- Thrust piece behind the spinning blade of a fishing lure. It takes the blade's drag with as little friction as possible, and adds about 1 g for casting.
- Runs loose on one straight 0.8 mm wire. Datum: its rear face.
- Rear face bears on a bead with a flat end 1.9 mm across and a 1.1 mm hole.
- Front end bears against the blade carrier's turning eye, 1.1 mm inside and 1.9 mm outside.
- Up to 11 mm of wire is free for it. The blade folds back over it, so stay within 8 mm diameter.
- Drag of about 0.5 N, more when spinning fast.
- Fresh water, stored wet; visible, so it should shine.
- Yearly need: 300,000, each finished in one machine set-up.

Friction torque grows with the radius of the rubbing face, so the front end tapers to 1.7 mm round a 1.1 mm bore. At 0.5 N, a friction coefficient of 0.2 and a mean radius of 0.7 mm, the torque is only 0.07 N·mm. The rear face is a flat 2.2 mm across, which covers the bead's end.

Free-cutting brass C360 gives the mass: about 128 mm³ weighs 1.1 g. It is drilled, turned and parted from bar in one set-up, tip outward, then tumbled, polished and lacquered.

The length is 9.3 mm, which keeps the bore to 8.5 diameters deep. The skirt is 7.0 mm across and the front shoulder 4.8 mm, with a waist between them. The waist is about 2.0 mm across after its 0.3 mm fillet, and the wall there is still 0.46 mm. Its flanks are open enough for a pointed insert to reach.

The part in CadQuery (millimetres):

```python
"""Cone."""

import cadquery as cq

BORE = 1.1  # runs on one wire
CONE_L = 9.3
HEEL_D, SKIRT_D, SKIRT_Z, SKIRT_L = 2.2, 7.0, 0.5, 0.5
STEP_D, LAND_D, STEP_Z, LAND_L = 5.0, 4.5, 2.4, 0.4
WAIST_D, WAIST_Z, WAIST_R = 1.9, 4.7, 0.3
SHOULDER_D, SHOULDER_Z, SHOULDER_L, TIP_D = 4.8, 6.8, 0.5, 1.7

outline = [(BORE, 0), (HEEL_D, 0), (SKIRT_D, SKIRT_Z), (SKIRT_D, SKIRT_Z + SKIRT_L), (STEP_D, STEP_Z),
           (LAND_D, STEP_Z), (LAND_D, STEP_Z + LAND_L), (WAIST_D, WAIST_Z), (SHOULDER_D, SHOULDER_Z),
           (SHOULDER_D, SHOULDER_Z + SHOULDER_L), (TIP_D, CONE_L), (BORE, CONE_L), (BORE, 0)]
section = (
    cq.Sketch()
    .polygon([(d / 2, z) for d, z in outline])
    .vertices(cq.selectors.NearestToPointSelector((WAIST_D / 2, WAIST_Z, 0)))
    .fillet(WAIST_R)
    .reset()
)
cone = cq.Workplane("XZ").placeSketch(section).revolve(360, (0, 0, 0), (0, 1, 0))

result = cone
```
